Behind the rear door of a robot, staff find the main switch, a fuse, two brake-release knobs and the charging contacts. One piece must carry them over the battery, which is 190 mm wide, reaches z = 202 and slides out rearwards underneath.

From the wheel axle, the middle and the floor (x forward, y left, z up), the units seat on a face at x = -302. At z = 236 they need:
- switch, 20 mm thread, y = 62
- fuse holder, 16 mm, y = -62
- release knobs, 16 mm, y = ±93
- charging block, 15.5 mm collars at y = ±15 and M4 screws at ±37

The rear cover is screwed to the same face with M5 at y = ±92, z = 283, and may be tugged rearwards with 100 N. The chassis top, at z = 123, offers M5 threads at x = -286 and -268, y = ±130. Above z = 250 the tower's skirt, whose halves come on from the sides, takes the space ahead of x = -297, and at the height of the cover's screws that ahead of x = -295. Indoors, 250 a year.

This is a bridge with a control panel on top, and one folded sheet of 3 mm S235 makes both. The blank is laser cut, bent and powder coated.

The face starts at z = 208, 6 mm above the battery. Its sides fold forward into cheeks, which run down as legs 226 mm apart inside, so the 190 mm pack passes freely. The legs end in toes that turn outwards onto the chassis threads. They are 34 mm deep from front to rear, so a tug on the cover meets them edge-on.

The cheeks stop at z = 246 because the skirt begins above. From there only the flat face goes on, 202 mm wide, up to z = 294, and stays behind the skirt.

Unit holes have 0.3 mm of play, and those for the charging collars 0.5 mm. The cover's two holes are 6.4 mm, for M5 clinch nuts, as their hardened thread outlasts one cut in the soft sheet, and these screws are undone at every service.

CAD program (OpenSCAD, mm):

```openscad
// Rear panel. A bridge over the battery, for the charging block, the main switch, the fuse and the brakes' release knobs.

$fn = 96;
eps = 0.01;

CLEAR_4 = 4.5;  // ISO 273 clearance holes
CLEAR_5 = 5.5;
TOWER_FOOT = 250;
CHARGE_Z = 236;
BEND_R = 4;  // inside radius of a 3 mm sheet
CHASSIS_Z = 120;
CHASSIS_T = 3;
CHASSIS_TOP = CHASSIS_Z + CHASSIS_T;
CLEAT_Y = 92;
CLEAT_Z = 283;
CLEAT_H = 22;
BAY_HALF = 101;
PANEL_X = -302;
PANEL_T = 3;
PANEL_HALF = 116;
low = 208;
top = CLEAT_Z + CLEAT_H / 2;
rear = -294;
front = -260;
CHEEK_TOP = TOWER_FOOT - 4;
CHEEK_TOE = 138;
CHEEK_R = 6;
PANEL_FEET = [for (x = [-286, -268], y = [130, -130]) [x, y]];
CONTACT_Y = 15;
CHARGE_SCREW_Y = 37;
SWITCH_Y = 62;
SWITCH_D = 20;
FUSE_D = 16;
RELEASE_Y = 93;
RELEASE_D = 16;
COLLAR_D = 15.5;

CLEAT_SCREWS = [for (side = [1, -1]) [side * CLEAT_Y, CLEAT_Z]];

// Holes down from these points of the XY plane.
module drill(points, diameter, depth) {
    for (point = points)
        translate([point[0], point[1], -depth - eps])
            cylinder(d = diameter, h = depth + 2 * eps);
}

module level(z) {
    translate([0, 0, z]) children();
}

// The plane at x that looks forward; its own x and y are the robot's y and z.
module across(x) {
    translate([x, 0, 0]) rotate([90, 0, 90]) children();
}

// The section of a sheet bent around a core, whose corners are the centres of the bends.
module bent(t) {
    difference() {
        offset(r = BEND_R + t) children();
        offset(r = BEND_R) children();
    }
}

// The back and both cheeks, open to the front.
module bridge_section() {
    bend = BEND_R + PANEL_T;
    half = PANEL_HALF - bend;
    intersection() {
        bent(PANEL_T)
            translate([PANEL_X + bend, -half])
                square([front - PANEL_X + bend, 2 * half]);
        translate([PANEL_X - 1, -PANEL_HALF - 1])
            square([front - PANEL_X + 1, 2 * PANEL_HALF + 2]);
    }
}

// A cheek's lower part and its foot, which turns outward.
module foot_section() {
    bend = BEND_R + PANEL_T;
    inner = PANEL_HALF - PANEL_T;
    intersection() {
        bent(PANEL_T)
            translate([inner + bend, CHASSIS_TOP + bend])
                square([CHEEK_TOE - inner + bend, low - CHASSIS_TOP + bend]);
        translate([inner - 1, CHASSIS_TOP - 1])
            square([CHEEK_TOE - inner + 1, low + eps - CHASSIS_TOP + 1]);
    }
}

// Rounds the upper front corners of the cheeks.
module cheek_corners() {
    translate([front - CHEEK_R, 0, CHEEK_TOP - CHEEK_R])
        rotate([90, 0, 0])
            linear_extrude(2 * PANEL_HALF + 2, center = true)
                difference() {
                    square(CHEEK_R + eps);
                    circle(CHEEK_R);
                }
}

module face_plate() {
    across(PANEL_X)
        linear_extrude(PANEL_T)
            translate([0, (low + top) / 2])
                offset(r = 6) offset(delta = -6)
                    square([2 * BAY_HALF, top - low], center = true);
}

difference() {
    union() {
        difference() {
            level(low) linear_extrude(CHEEK_TOP - low) bridge_section();
            cheek_corners();
        }
        for (side = [0, 1])
            mirror([0, side, 0])
                across(rear) linear_extrude(front - rear) foot_section();
        face_plate();
    }
    across(PANEL_X + PANEL_T) {
        for (hole = [
            [[SWITCH_Y], SWITCH_D + 0.3],
            [[-SWITCH_Y], FUSE_D + 0.3],
            [[-RELEASE_Y, RELEASE_Y], RELEASE_D + 0.3],
            [[-CONTACT_Y, CONTACT_Y], COLLAR_D + 0.5],
            [[-CHARGE_SCREW_Y, CHARGE_SCREW_Y], CLEAR_4]
        ])
            drill([for (y = hole[0]) [y, CHARGE_Z]], hole[1], PANEL_T);
        drill(CLEAT_SCREWS, 6.4, PANEL_T);
    }
    level(CHASSIS_TOP + PANEL_T) drill(PANEL_FEET, CLEAR_5, PANEL_T);
}
```
